The tail of a small robot rests on a swivelling caster with two rollers. This part ties the rollers' axle to the upright swivel pin. Heights are from the floor, and distances are from the swivel's axis.

- The pin is 3.03 mm in diameter and goes 5 mm deep. Its 5.5 mm collar must rest on the part at a height of 11.5 mm.
- The axle is 5.03 mm in diameter and lies level at a height of 4.5 mm. Both pin and axle must stay fixed without screws.
- The axle must trail the swivel, so that the caster swings into line by itself.
- The rollers are 9 mm in diameter, and their inner faces are 17 mm apart.
- Nothing may touch a smooth floor except the rollers.
- Load: up to 100 N, when a hand presses on the tail.
- One is needed a year.

Two press fits at right angles in a very small piece call for solid metal and true bores. I mill it from free-cutting brass: the side outline and the 5 mm axle bore in one clamping, then the 3 mm pin bore, reamed from the top.

The trail is 5.5 mm. It leaves 1.5 mm of brass between the two bores, and keeps the caster short enough to swing in little room.

The block is 6 mm thick, which leaves 1.5 mm on each side of the pin and plenty of room between the rollers. Its flat top is 7 mm long and carries the whole 5.5 mm collar.

Round the axle, the heel has a radius of 3.5 mm. That gives a 1 mm wall and leaves 1 mm above the floor. It is enough on a smooth floor, but not more. The front slopes up at 45 degrees from the heel, where no metal is needed.

The model, in build123d:

```python
"""Caster block."""

from build123d import *

LOWER_Z = 21
TRAIL = 5.5
ROLLER = (4, 9, 4)  # bearing 684
ROLLER_Z = ROLLER[1] / 2
MOUNT_LIP = 1
MOUNT_SEAT = 2 * ROLLER[2]
PIN_COLLAR = MOUNT_LIP + 0.5
BLOCK_PIN_BORE = 3
BLOCK_AXLE_BORE = 5
BLOCK_T, BLOCK_TOP_W, BLOCK_R = 6, 7, 3.5
BLOCK_TOP = LOWER_Z - MOUNT_SEAT - PIN_COLLAR


def block_outline():
    """The caster block from the side: a flat top round the pin, a round heel round the axle."""
    half, rear, low = BLOCK_TOP_W / 2, -TRAIL - BLOCK_R, ROLLER_Z - BLOCK_R
    with BuildSketch() as outline:
        Polygon((half, BLOCK_TOP), (-half, BLOCK_TOP), (rear, BLOCK_TOP + half + rear), (rear, low), (-half, low), (half, low + BLOCK_TOP_W), align=None)
        fillet([v for v in outline.vertices() if v.X < -TRAIL or v.Y < ROLLER_Z], BLOCK_R)
    return outline.sketch


with BuildPart() as block:
    with BuildSketch(Plane.XZ):
        add(block_outline())
        with Locations((-TRAIL, ROLLER_Z)):
            Circle(BLOCK_AXLE_BORE / 2, mode=Mode.SUBTRACT)
    extrude(amount=BLOCK_T / 2, both=True)
    Hole(BLOCK_PIN_BORE / 2)

result = block.part
```
